The front cover of a small robot is a 2 mm aluminium sheet, 320 mm wide, whose rear edge presses on a foam seal with only two screws, 19 mm from that edge and 76 mm either side of the centreline. The foam pushes back with about 0.6 N per mm of width and must keep its 1 mm of squeeze, so the edge needs a stiffener under the sheet that shows nothing outside. A frame bar lies below the cover as far as 27 mm from the edge, the side walls stand 300 mm apart, and 20 mm of depth is free under the sheet beyond the bar.

Outside each screw 84 mm of the edge is free. A bare strip of the cover 46 mm wide has a second moment of area of only 31 mm⁴, and 0.6 N/mm would lift its ends by at least 0.6 × 84⁴/(8 × 70,000 × 31) = 1.7 mm, more than the foam's whole squeeze.

An angle of the same 2 mm sheet, with 16 mm legs, has about 1,400 mm⁴ and brings this below 0.1 mm. It is laser cut and bent once from 5052, like the cover, so the two can be spot-welded, dressed flush and coated together.

One leg lies flat under the cover from 30 to 46 mm from the edge, just past the frame bar; the other hangs down at 46 mm. At 290 mm long it stays 5 mm clear of each wall and carries the stiffness well beyond the screws, where the edge would otherwise be free.

CAD program (OpenSCAD, mm):

```openscad
// Cover rib, drawn in its place on the robot.
//
// The origin is on the floor midway between the wheels, x points forward and z up. The cover's rear edge, from which
// the brief measures, has its upper corner at x = 20, z = 234.

$fn = 96;

CREASE_X = 20;
DECK_Z = 234;
SLOPE = 7;  // the front cover falls toward the nose
COVER = 2;
COVER_R = 2;
COVER_RIB_AT = 46;
COVER_RIB_LEG = 16;
COVER_RIB_L = 290;

function arc(centre, radius, from, to) =
    let (steps = $fn / 4)
    [for (i = [0 : steps])
        let (a = from + (to - from) * i / steps)
        centre + radius * [cos(a), sin(a)]];

// Section of a bent sheet: one leg back along the cover, one down from its front end.
module bent(corner, leg, thickness, radius) {
    centre = corner - (radius + thickness) * [1, 1];
    polygon(concat(
        [corner - [leg, 0]],
        arc(centre, radius + thickness, 90, 0),
        [corner - [0, leg], corner - [thickness, leg]],
        arc(centre, radius, 0, 90),
        [corner - [leg, thickness]]
    ));
}

// The section lies in the front cover's frame: x down its slope, y out of its outer face.
translate([CREASE_X, 0, DECK_Z])
    rotate([0, SLOPE, 0])
        rotate([90, 0, 0])
            linear_extrude(height = COVER_RIB_L, center = true)
                bent([COVER_RIB_AT, -COVER], COVER_RIB_LEG, COVER, COVER_R);
```
